This is the body of a single-use 1.0 mL freezer vial with a screw cap. Heights are from the foot.

- Cap thread: 11.8 mm, right hand, two starts, pitch 1.5, round, 0.5 deep, engaged from 26.8 to 31.3; allow 0.1 play a side on the neck.
- The cap's flat roof stops on the rim at 33.4. Its mouth ends at 26.1 and must touch nothing.
- Under the roof, a 7.8 mm lip carries an O-ring of 1.18 mm cord. Squeeze it 15 to 25%.
- Mark 0.5 to 1.0 mL in 0.1 steps, within 5%.
- The last 20 microlitres must pool 2 mm deep.
- Stand unaided; pass a 12.7 mm rack hole.
- A work rack, made to suit, must hold the tube against 300 N mm and let it lift out.
- -196 to 121 C, ethanol, irradiation; level visible.
- 5 million a year, from cold-runner tools; gates are trimmed only at the outline.

The level must show and the tube must bear 121 C, so it is injection moulded in natural medical polypropylene. The grade must be one stabilised for irradiation, since ordinary polypropylene turns brittle after a sterilising dose.

The 11.8 thread leaves a 10.6 neck. A 9.4 bore keeps 0.6 mm of wall there. The mouth opens at 20 degrees over 1 mm, which leaves 0.93 mm for the 1.18 cord: 21% squeeze. The bore narrows downward by 0.5 degree a side so that the core draws.

A 54 degree cone pools 20 microlitres 3.4 mm deep. It hangs in a 10.8 skirt, its tip 1.5 above the foot, which leaves room for a gate stub trimmed level with the foot.

For the rack, six grooves run up the skirt, with the wall carried inward round each to keep 0.75 mm. Two notches are also open at the foot. All of them release downward from the mould.

In this bore 0.1 mL is 1.5 mm high, hence the tick spacing. The ticks are 0.1 deep, and the two end ones are longer.

The model, in build123d:

```python
"""Tube."""

from math import cos, radians, tan
from build123d import *

tube_h, draft = 33.4, 0.5
skirt_d, skirt_wall, waist_z = 10.8, 0.75, 9.5
knee_d, knee_z = 11.2, 12.5
barrel_d, barrel_z = 11.4, 25
bead_d, bead_h, shoulder_z = 11.6, 0.4, 25.8
bore_d, bore_blend = 9.4, 1  # at the top, under the seat
seat_h, seat_angle = 1, 20  # the O-ring's tapered seat, which is also the mouth's lead-in
cone_angle, cone_wall, cone_blend = 27, 0.8, 10
tip_r, tip_z = 1.5, 1.5
ribs, groove_r, groove_depth, groove_h = 6, 0.6, 0.4, 9
notch_w, notch_h, notch_draft = 3.1, 4, 1
notch_turn = 72  # from the middle of the scale
root_r, edge_r = 0.15, 0.3
ticks, tick_z = 6, 15.3
tick_pitch = 1.5
tick_r, tick_depth = 0.17, 0.1
long_tick, short_tick = 44, 27  # degrees of arc
thread_d, thread_depth, thread_play = 11.8, 0.5, 0.1
thread_z = 26.8
thread_top = 31.3
minor_d = thread_d - 2 * thread_depth
neck_d = minor_d - 2 * thread_play
foot_r = skirt_d / 2 - skirt_wall
rib_turn = notch_turn - 90 + 180 / ribs


def lean(height, angle):
    return height * tan(radians(angle))


def cone_z(r, inset=0):
    """Height at which the cone, or a skin inset within it, has the radius r."""
    return tip_z + tip_r + (r - (tip_r - inset) / cos(radians(cone_angle))) / tan(radians(cone_angle))


def round_corners(sketch, radius, *corners):
    fillet([sketch.vertices().sort_by_distance(corner)[0] for corner in corners], radius)


crotch_r = foot_r - lean(cone_z(foot_r), draft)
bore_r = bore_d / 2 - lean(tube_h - seat_h - cone_z(bore_d / 2, cone_wall), draft)
crest_h = (thread_d - neck_d) / 2
groove_centre = skirt_d / 2 + groove_r - groove_depth
with BuildPart() as groove:
    Cone(groove_r, groove_r - lean(groove_h, draft), groove_h, align=(Align.CENTER, Align.CENTER, Align.MIN))
    fillet(groove.faces().sort_by(Axis.Z)[-1].edges(), groove_depth)

with BuildPart() as tube:
    # Cone, skirt, barrel, bead, threaded neck, plain pilot, rim, seat and bore
    with BuildSketch(Plane.XZ) as section:
        with BuildLine():
            tip = CenterArc((0, tip_z + tip_r), tip_r, -90, 90 - cone_angle)
            well = CenterArc((0, tip_z + tip_r), tip_r - cone_wall, -90, 90 - cone_angle)
            Polyline(
                tip @ 1, crotch := (crotch_r, cone_z(crotch_r)), (foot_r, 0), (skirt_d / 2, 0),
                (skirt_d / 2 + lean(waist_z, draft), waist_z), (knee_d / 2, knee_z), (barrel_d / 2, barrel_z),
                (bead_d / 2, barrel_z + bead_h / 2), (bead_d / 2, barrel_z + bead_h),
                shoulder := (neck_d / 2, shoulder_z), run_out := (neck_d / 2, thread_z - crest_h),
                (thread_d / 2, thread_z), (thread_d / 2, thread_top), pilot := (neck_d / 2, thread_top + crest_h),
                (neck_d / 2, tube_h), (bore_d / 2 + lean(seat_h, seat_angle), tube_h),
                throat := (bore_d / 2, tube_h - seat_h), bore_end := (bore_r, cone_z(bore_r, cone_wall)), well @ 1,
            )
            Line(tip @ 0, well @ 0)
        make_face()
        round_corners(section, cone_blend, bore_end)
        round_corners(section, bore_blend, throat)
        round_corners(section, edge_r, shoulder, run_out, pilot)
        round_corners(section, root_r, crotch)
    revolve(axis=Axis.Z)

    # Star foot, which locks in a rack: the skirt's wall runs in round a groove at each rib
    with BuildSketch():
        with PolarLocations(groove_centre, ribs, rib_turn):
            Circle(groove_r + skirt_wall)
        Circle(foot_r + skirt_wall / 2, mode=Mode.INTERSECT)
    extrude(amount=cone_z(foot_r), taper=-draft)
    with PolarLocations(groove_centre, ribs, rib_turn):
        add(groove.part, mode=Mode.SUBTRACT)

    # Two opposite notches between the ribs
    for turn in (notch_turn, notch_turn + 180):
        with BuildSketch(Plane.XZ.rotated((0, 0, turn)).offset(foot_r - skirt_wall)) as notch:
            Trapezoid(notch_w, notch_h, 90 - notch_draft, align=(Align.CENTER, Align.MIN))
            fillet(notch.vertices().group_by(Axis.Y)[-1], edge_r)
        extrude(amount=3 * skirt_wall, mode=Mode.SUBTRACT)

    # Ticks, the first and the last long
    for i in range(ticks):
        z = tick_z + i * tick_pitch
        wall_r = (knee_d + (barrel_d - knee_d) * (z - knee_z) / (barrel_z - knee_z)) / 2
        arc = long_tick if i in (0, ticks - 1) else short_tick
        with BuildSketch(Plane.XZ.rotated((0, 0, long_tick / 2 - arc - 90))):
            with Locations((wall_r + tick_r - tick_depth, z)):
                Circle(tick_r)
        revolve(axis=Axis.Z, revolution_arc=arc, mode=Mode.SUBTRACT)

result = tube.part
```
